Please design the driven belt pulley for a robot's roll axis. A 20-tooth pulley on the motor, 59.2 mm away, drives it at 1.6:1 through an HTD 5M belt, 9 mm wide. Peak torque here is 3.1 N m.

Take the bearing's rear face as zero, with distances running rearward. The hollow shaft is 35.01 mm across and ends at 30 mm. It has two flats, 0.7 mm deep and 8 mm long, centred at 24 mm and a quarter turn apart. The bearing's inner ring, 38.8 mm across, turns with the shaft; its outer ring starts at 38.9 mm and stands still. The belt runs from 19 to 28 mm. The motor's pulley guides the belt's rear edge only.

The housing's rim surrounds the first 14 mm, so no tool gets in from the side there. We build 300 a year.

A ratio of 1.6 from 20 teeth gives 32 teeth, and an outside of 49.8 mm for this belt. The blank is turned from 6061-T6 bar, and its grooves are milled.

A 39 mm nose, 2 mm long, is chamfered to 38.4 mm at its end, so it bears on the bearing's inner ring and stays off the fixed outer one. Behind it a 45 mm hub carries the toothed part out to the belt. A 55 mm rim guides the belt's front edge. The rear stays open, because the motor's pulley has the rim on that side, and the belt slips on from there.

Two M4 set screws hold it on the shaft's flats. They stand at 24 mm, clear of the housing's rim, and so within the toothed width. Each hole opens in a groove. A 5 mm screw on its flat ends 21.8 mm from the axis, below the groove's floor at 22.7 mm, so the belt never touches it.

The model, in CadQuery:

```python
"""Roll pulley."""

import math
import cadquery as cq

BELT_PITCH = 5
CORD_OUT = 0.57
GROOVE_D = 3.3
GROOVE_DEEP = 2.2
ROLL_TEETH = 32


def pulley_d(teeth):
    return round(teeth * BELT_PITCH / math.pi - 2 * CORD_OUT, 1)


ROLL_SET_SCREWS = 24

edge = 0.3
bore_r = 35.08 / 2
belt_r = pulley_d(ROLL_TEETH) / 2

# The (radius, z) line of the turned piece, with its proud edges chamfered
profile = [
    (39 / 2 - edge, 0),
    (39 / 2, edge),
    (39 / 2, 2),
    (45 / 2 - edge, 2),
    (45 / 2, 2 + edge),
    (45 / 2, 17),
    (55 / 2 - edge, 17),
    (55 / 2, 17 + edge),
    (55 / 2, 18.5 - edge),
    (55 / 2 - edge, 18.5),
    (belt_r, 18.5),
    (belt_r, 29 - edge),
    (belt_r - edge, 29),
    (bore_r + edge, 29),
    (bore_r, 29 - edge),
    (bore_r, edge),
    (bore_r + edge, 0),
]
pulley = cq.Workplane("XZ").polyline(profile).close().revolve(360, (0, 0, 0), (0, 1, 0))

# Belt grooves, open to the outside and to the upper end
belt_grooves = (
    cq.Workplane("XY", origin=(0, 0, 18.5))
    .polarArray(belt_r - GROOVE_DEEP + 8 / 2, 0, 360, ROLL_TEETH)
    .slot2D(8, GROOVE_D)
    .extrude(29 - 18.5)
)
pulley = pulley.cut(belt_grooves)

# Set screws M4, from +X and +Y into the bore
screw_x = cq.Workplane("YZ", origin=(14, 0, ROLL_SET_SCREWS)).circle(4 / 2).extrude(25 - 14)
screw_y = cq.Workplane("XZ", origin=(0, 25, ROLL_SET_SCREWS)).circle(4 / 2).extrude(25 - 14)
pulley = pulley.cut(screw_x).cut(screw_y)

result = pulley
```
